The relief valve of a high-vacuum pump sits on a bent tube, and this part holds that tube to the vessel's port. The port has a flat face 42 mm across and 7 mm thick, with six through M4 threads evenly spaced on a 29.5 mm circle for screws 12 mm long with 7 mm heads; in its centre a step 20.4 mm wide and 1.5 mm deep holds a 2 mm O-ring. Passing through the part, the 15 mm tube ends 3 mm below the port face and starts to bend 10.5 mm above it; the joint must keep 1e-9 mbar in the vessel, sees at most 20 kPa outward, and is made 300 times a year.

Two leak paths have to be closed: under the flange, and along the tube. The flat underside presses on the O-ring, and the tube is welded in from above, so that no weld bead disturbs the sealing face. Stainless 304 welds well to the tube and suits clean vacuum. The part is a turned disc with six drilled holes.

The bore is 15.2 mm, which lets the tube slide in with 0.1 mm all round and holds it square for welding. At 6.5 mm thick, the flange leaves 4 mm of straight tube above it for the weld, and the 12 mm screws reach 5.5 mm into the port's 7 mm of thread. Gas pressure does not set the thickness: 0.02 × 327 mm² is only 6.5 N.

The 37 mm rim just contains the screw heads, which reach 36.5 mm across. Their holes are 4.5 mm.

The model, in OpenSCAD:

```openscad
// Relief flange.

$fn = 96;

CLEAR = 4.5; // M4
SLIP = 0.1;
EDGE = 0.4;
MATE_D = 37;
MATE_T = 6.5;
MATE_PCD = 29.5;
ELBOW_D = 15;
eps = 0.01;

module bolt_circle(d, count, start = 0) {
    for (k = [0 : count - 1])
        rotate([0, 0, start + 360 * k / count])
            translate([d / 2, 0, 0])
                children();
}

module chamfered_disc(d, h, edge) {
    rotate_extrude()
        polygon([
            [0, 0],
            [d / 2 - edge, 0],
            [d / 2, edge],
            [d / 2, h - edge],
            [d / 2 - edge, h],
            [0, h]
        ]);
}

module bore(d, z0, z1) {
    translate([0, 0, z0 - eps])
        cylinder(d = d, h = z1 - z0 + 2 * eps);
}

difference() {
    chamfered_disc(MATE_D, MATE_T, EDGE);
    bore(ELBOW_D + 2 * SLIP, 0, MATE_T);
    bolt_circle(MATE_PCD, 6, 30)
        bore(CLEAR, 0, MATE_T);
}
```
